An open-topped sheet box hangs under a flat deck and encloses a belt drive just above wet mortar. Its rim needs a seal against splashed slurry, to IP54.

The box measures 207 × 110 mm outside, with 2 mm walls, and its rim stops 2 mm below the deck. Four posts of 12 mm diameter run down from the deck inside the box. Their centres lie 12 mm from the outside of the long walls, and 14 and 16 mm from the two short ones. The box is dropped for belt service and put back, so the seal should stay with the deck. One to a robot, 200 a year.

The rim is only 2 mm wide and comes from bent sheet, so its height varies a little. A soft seal has to take that up. Closed-cell foam 3 mm thick in the 2 mm gap is squeezed by a third, and still touches if a wall sits slightly low.

The ring follows the outside of the box, 207 × 110, and is 5 mm wide. The wall lands on its outer 2 mm, with 3 mm to spare inward. The posts limit the width: their edges come within 6 mm of the long sides, so 5 leaves 1 mm free.

No screws pass through it, so it is a plain frame with 2 mm corner radii. It is laser cut from self-adhesive sheet and stuck under the deck.

The part in CadQuery (millimetres):

```python
"""Tool box gasket, at its free thickness.

Drawn in the robot's coordinates: the origin is on the floor under the middle of the chassis, x points to the rear and z up.
The deck's underside is at z = 256; the box's outside runs from x = -436 to -229 and from y = -55 to 55.
"""

import cadquery as cq

HEAD_HALF = 55
HEAD_Z = (262, 608)
RIM_FOAM_T = 3
RIM_FOAM_W = 5
TOOL_DECK_T = 6
TOOL_BOX_X = (-436, -229)
TOOL_DECK_Z = HEAD_Z[0] - TOOL_DECK_T


def frame(length, width, radius=2):
    """A rectangular sketch with round corners."""
    return cq.Sketch().rect(length, width).vertices().fillet(radius)


length = TOOL_BOX_X[1] - TOOL_BOX_X[0]
width = 2 * HEAD_HALF
base = cq.Workplane("XY", origin=(sum(TOOL_BOX_X) / 2, 0, TOOL_DECK_Z - RIM_FOAM_T))

opening = base.placeSketch(frame(length - 2 * RIM_FOAM_W, width - 2 * RIM_FOAM_W)).extrude(RIM_FOAM_T)
gasket = base.placeSketch(frame(length, width)).extrude(RIM_FOAM_T).cut(opening)

result = gasket
```
